Cooks take the basket holder off a robot's hand without a spanner. This part is the holder's half of that coupling.

Datum: the flat face where the halves meet, 63 mm across; angles are from the line toward the basket, anticlockwise seen from the robot. From the robot's half a stub 27.94 mm in diameter reaches 13 mm in, and a 6 mm pin on a 25 mm radius at 15° reaches 6.5 mm in. The stub has a 5.1 mm lock hole, 7.5 mm from the face at -80°, for a bought M5 x 25 thumb screw. With its tip home, the screw's head stands at a radius of 34 mm.

On the far side lies a flat plate 7.94 mm thick, with four holes for M5 x 16 screws on a 46 mm circle at 45°, 135° and so on. Holder and food weigh 4 kg, centred up to 330 mm away: 13 N m. Steam and washing water. 800 a year.

Stub and socket carry the 13 N m once their play is taken up, at a tilt of 0.3°. The thumb screw has only 0.05 mm a side in its lock hole and can catch first, with the ring heeling on the face's edge 17 mm away: up to 765 N, or 60 MPa across its core of 12.7 mm². Steel holds that; nylon may not, so the screw must be steel. The pin only stops turning. The part is therefore a thick ring, turned from 6061 bar.

The bore is 28 mm, 0.03 mm a side over the stub, so that it slides on by hand without rocking much. The outside matches the 63 mm face and stays inside the thumb screw's head. At 17.5 mm long, the ring leaves 4.5 mm between the stub's end and the plate, so the coupling always closes on its face.

The thumb screw has 17.5 mm of wall to thread through, and its tip enters the lock hole. The pin's hole is 6.1 mm wide and 8 mm deep, loose enough to find by feel.

Four M5 threads, 10 mm deep, take the plate's screws, which reach 8 mm in. A 2 mm weep hole lets water out when the loose holder lies on that side. It does not drain the socket otherwise: 5 mm from the face, it is covered by the stub in use, and with the loose holder face up it alone would leave 11.5 mm of water on the plate. A groove 4 mm wide and 3 mm deep therefore runs across the ring's plate end at 180°, midway between two screws, from bore to outside. It opens between the stub's end and the plate, and the plate is its floor, so that no step holds the water back.

The model, in CadQuery:

```python
"""Changer adapter. The face where the halves meet lies at z = -7, the plate's face at z = -24.5; z points to the robot, x toward the basket."""

import math
import cadquery as cq

HOLDER_CLOCK = -15  # the line toward the basket, in degrees from the pin


def sin(degrees):
    return math.sin(math.radians(degrees))


def cos(degrees):
    return math.cos(math.radians(degrees))


def polar(r, degrees):
    return r * cos(degrees), r * sin(degrees)


ISO_R = 31.5
ISO_PCR = 25
MASTER_T = 7
STUB_R = 14
ADAPTER_END = -24.5
KNOB_Z, KNOB_ANGLE = -14.5, -80
WEEP_Z, WEEP_ANGLE = -12, -62  # a small hole beside the thumb screw; the stub covers it when the halves are joined
ADAPTER_PCR = 23
DRAIN_W, DRAIN_DEPTH = 4, 3  # a groove across the plate end, away from the basket; it drains the socket under the stub's end


def radial_hole(d, z, angle):
    """A hole from the rim through the wall into the bore."""
    mouth = cq.Plane(origin=(*polar(ISO_R, angle), z), xDir=(0, 0, 1), normal=(-cos(angle), -sin(angle), 0))
    return cq.Workplane(mouth).circle(d / 2).extrude(ISO_R - STUB_R + 0.5)


def adapter_screws():
    """Four M5 threads, 10 deep, with their core holes and drill points."""
    m, core, depth, core_depth = 5, 4.2, 10, 11.6
    screw = (
        cq.Workplane("XZ")
        .polyline([
            (0, 0),
            (m / 2, 0),
            (m / 2, depth),
            (core / 2, depth),
            (core / 2, core_depth),
            (0, core_depth + 0.3 * core),
        ])
        .close()
        .revolve(360, (0, 0, 0), (0, 1, 0))
        .val()
    )
    return (
        cq.Workplane("XY", origin=(0, 0, ADAPTER_END))
        .polarArray(ADAPTER_PCR, 45, 360, 4)
        .eachpoint(lambda loc: screw.moved(loc))
    )


def pin_hole():
    d, depth = 6.1, 8
    return (
        cq.Workplane("XZ", origin=(*polar(ISO_PCR, -HOLDER_CLOCK), -MASTER_T))
        .polyline([(0, 0), (d / 2, 0), (d / 2, -depth), (0, -depth - 0.3 * d)])
        .close()
        .revolve(360, (0, 0, 0), (0, 1, 0))
    )


def make_changer_adapter():
    adapter = (
        cq.Workplane("XY", origin=(0, 0, ADAPTER_END))
        .circle(ISO_R)
        .circle(STUB_R)
        .extrude(-MASTER_T - ADAPTER_END)
        .edges("%CIRCLE")
        .chamfer(0.5)
    )
    # the drain, from the bore out through the wall
    drain = cq.Workplane("XY", origin=(-(ISO_R + 1) / 2, 0, ADAPTER_END)).box(
        ISO_R + 1, DRAIN_W, DRAIN_DEPTH, centered=(True, True, False)
    )
    return (
        adapter
        .cut(adapter_screws())
        .cut(pin_hole())
        .cut(radial_hole(2, WEEP_Z, WEEP_ANGLE))
        .cut(radial_hole(5, KNOB_Z, KNOB_ANGLE))
        .cut(drain)
    )


result = make_changer_adapter()
```
